At the end away from the drive, a demolition robot's rubber track turns round a free wheel, which also keeps it from running off sideways.

- The track's inner face must wrap at a radius of 108 mm.
- Two rows of guide horns, 22 mm high, leave 30 mm between them; the wheel runs in that gap.
- It is to be joined at mid-length to a steel hub 64 mm in diameter and 84 long, whose bearing seats are bored afterwards.
- Radial load: 7 kN from the track at full pull.
- Side load at the rim: 900 N when the machine turns on the spot.
- No lubrication; stones and mud get in.
- Needed: 100 a year.

A plain disc running between the horns both turns the track and guides it, so no flanges are needed. It is 216 mm in diameter, laser-cut from 20 mm S355, and welded to its hub before the bearing seats are bored, so weld distortion does not reach the bearings.

The thickness comes from the gap: 20 mm in 30 leaves 5 a side, enough for stones to work out while the horns still steer. Side load is the case to check. At the rim 900 N bends the disc with 97 N m at the hub. Over a width of 64 mm, 20 mm plate sees about 23 MPa.

The bore is 64.4 mm, to slip over the hub. Six 44 mm holes on a 70 mm radius take out 1.4 kg and leave 26 mm between them and 16 under the rim, so the rim stays well supported.

The model, in FreeCAD:

```python
"""Idler."""

import math
import FreeCAD as App
import Part
from FreeCAD import Vector

WHEEL_R = 108
DISC_T = 20
HUB_D = 64


def circle(radius, count=8, phase=0.5):
    angles = [math.radians((i + phase) * 360 / count) for i in range(count)]
    return [Vector(radius * math.cos(a), radius * math.sin(a), 0) for a in angles]


idler = Part.makeCylinder(WHEEL_R, DISC_T)
idler = idler.cut(Part.makeCylinder((HUB_D + 0.4) / 2, DISC_T + 2, Vector(0, 0, -1)))
for point in circle(70, 6):
    idler = idler.cut(Part.makeCylinder(44 / 2, DISC_T + 2, point - Vector(0, 0, 1)))

result = idler
Part.show(result)
```
